The port thruster of an underwater drone needs a propeller that turns anticlockwise, seen from astern, to drive ahead. It should give about 7 N at 2 m/s and 4,800 rpm, and also run backward.

Datum: the rotor's flat end face on the axis; z aft, mm.

- Rotor: Ø26.4, reaching forward to z -25. Its face has M3 threads at x ±8, and a Ø2.1 hole at (9.6, -3.5) that marks this hand of rotation. A propeller of the other hand must not seat.
- Fixed motor cup: Ø30.4, ends at z -20.5. Leave about 1 between it and the turning part, to keep out sand and line.
- Duct: z -48 to 9, bore Ø58.6 at z -25, widening to Ø59.3 at z 9.
- Torque: 0.10 N m rated, 0.18 peak. Thrust up to 16 N when held still.
- Salt water, sand, some weed.
- One a drone, 3,000 a year.

At 80 turns a second a pitch of 56 mm advances 4.5 m/s. With 28% slip assumed, water leaves at 3.2 m/s, and 1,000 x 0.0019 x 3.2 x 1.2 = 7.3 N.

Three left-handed blades reach 28.5 mm, about 0.9 mm short of the duct. They thin from 2.1 mm at the hub to 1.4 mm at the tip. At 16 N each root carries 5.3 N about 8 mm out, only some 4 MPa, so stones set the thickness, not thrust. The outline is the same fore and aft, which suits running backward.

The hub is a cup over the rotor, with at least 0.15 mm round it. It ends 1 mm short of the motor's cup and closes aft in a dome. Two M3 heads sit in wells, on 3.2 mm of material. A 1.8 mm peg enters the rotor's marking hole and stands proud on the wrong one.

PBT-GF30 is stiff and hardly swells in water, as nylon would. The mould parts through the blades' edges.

CAD program (CadQuery, mm):

```python
"""Left propeller. z runs aft, and the rotor's end face, the brief's datum, lies at z = 31."""

import math
import cadquery as cq

RIM_Z = 29
FACE_Z = 31
PROP_SCREW_R = 8
PROP_SEAT = 34.2
HAND_KEY = (9.6, 3.5)
HAND_KEY_D = 1.8
HUB_R = 15.1
HUB_Z = 11.5
DOME_Z = 32
DOME_H = 19
BLADES, BLADE_Z, PROP_R = 3, 21, 28.5
PITCH = 56  # about 7 N at 2 m/s and 4800 rpm
SIDES = (-1, 1)


def tan(degrees):
    return math.tan(math.radians(degrees))


def turned(body, angle):
    return body.rotate((0, 0, 0), (0, 0, 1), angle)


def rounds(spots, z0, z1, d0, d1):
    """Round posts or holes: d0 across at level z0, d1 at z1."""
    cone = cq.Solid.makeCone(d0 / 2, d1 / 2, z1 - z0)
    return (
        cq.Workplane("XY", origin=(0, 0, z0))
        .pushPoints(spots)
        .eachpoint(lambda loc: cone.moved(loc), True)
    )


def blade_level(u, v):
    """Height of the blade's middle surface, u out along the blade and v across it."""
    return BLADE_Z + PITCH * math.atan2(v, u) / (2 * math.pi)


BLADE_ROWS = [(9, 9.3, 3), (15, 10.1, 2.5), (22, 11.1, 1.9), (29.5, 12.1, 1.4)]  # u, half chord as seen along z, thickness along z


def blade():
    sections = []
    for u, half, thick in BLADE_ROWS:
        low, high = [
            [
                (f * half, blade_level(u, f * half) + side * (0.45 + (thick / 2 - 0.45) * (1 - f * f)))
                for f in (-1, -0.5, 0, 0.5, 1)
            ]
            for side in SIDES
        ]
        section = (
            cq.Workplane("YZ", origin=(u, 0, 0))
            .spline(low)
            .lineTo(*high[-1])
            .spline(high[::-1])
            .close()
        )
        sections.append(section.val())
    body = cq.Workplane(obj=cq.Solid.makeLoft(sections))
    return body.intersect(turned(cq.Workplane("XY").cylinder(100, PROP_R), 180))


def under_blade():
    """The room in a blade's shadow, up to its middle surface; there the hub's draft runs the other way."""
    rows = [*BLADE_ROWS, (PROP_R + 4, BLADE_ROWS[-1][1] + 0.4, 0)]
    sections = []
    for u, half, _ in rows:
        crest = [(f * (half + 0.4), blade_level(u, f * (half + 0.4))) for f in (-1, -0.5, 0, 0.5, 1)]
        feet = [
            (v + math.copysign((z - HUB_Z + 1) * tan(4), v), HUB_Z - 1)
            for v, z in (crest[-1], crest[0])
        ]
        section = (
            cq.Workplane("YZ", origin=(u, 0, 0))
            .spline(crest)
            .lineTo(*feet[0])
            .lineTo(*feet[1])
            .close()
        )
        sections.append(section.val())
    core = rounds([(0, 0)], HUB_Z - 1, RIM_Z, 2 * HUB_R - 0.66, 2 * HUB_R - 0.2)
    return cq.Workplane(obj=cq.Solid.makeLoft(sections)).cut(turned(core, 180))


def hub_body(inset):
    """Cup and dome of a propeller, so far inside their skin."""
    r = HUB_R - 0.1 - inset
    hub = (
        cq.Workplane("XZ")
        .moveTo(0, DOME_Z)
        .ellipseArc(r, DOME_H - inset, 3, 90, startAtCurrent=False)
        .lineTo(0, HUB_Z)
        .lineTo(r + 0.3, HUB_Z)
        .close()
        .revolve(360, (0, 0, 0), (0, 1, 0))
    )
    return turned(hub, 60)


def make_right_propeller():
    wells = [(PROP_SCREW_R, 0), (-PROP_SCREW_R, 0)]
    angles = [i * 360 / BLADES for i in range(BLADES)]

    # screw bosses, narrowing from the dome down to the rotor's face
    boss = (
        cq.Workplane("XY")
        .placeSketch(cq.Sketch().rect(15, 9.8).vertices().fillet(4.7))
        .extrude(DOME_Z + DOME_H - FACE_Z, taper=1)
        .mirror("XY")
    )
    room = hub_body(1.65)
    for side in SIDES:
        room = room.cut(boss.translate((side * (PROP_SCREW_R + 2.6), 0, DOME_Z + DOME_H)))

    propeller = hub_body(0)
    shadow = under_blade()
    for angle in angles:
        propeller = propeller.cut(turned(shadow, angle))
    one_blade = blade()
    for angle in angles:
        propeller = propeller.union(turned(one_blade, angle))

    return (
        propeller.cut(room)
        .union(rounds([HAND_KEY], FACE_Z - 2.5, FACE_Z, HAND_KEY_D - 0.3, HAND_KEY_D))
        .cut(rounds(wells, PROP_SEAT, DOME_Z + DOME_H, 6, 6.4))
        .cut(rounds(wells, FACE_Z, PROP_SEAT, 3.4, 3.3))
    )


result = make_right_propeller().mirror("XZ")
```
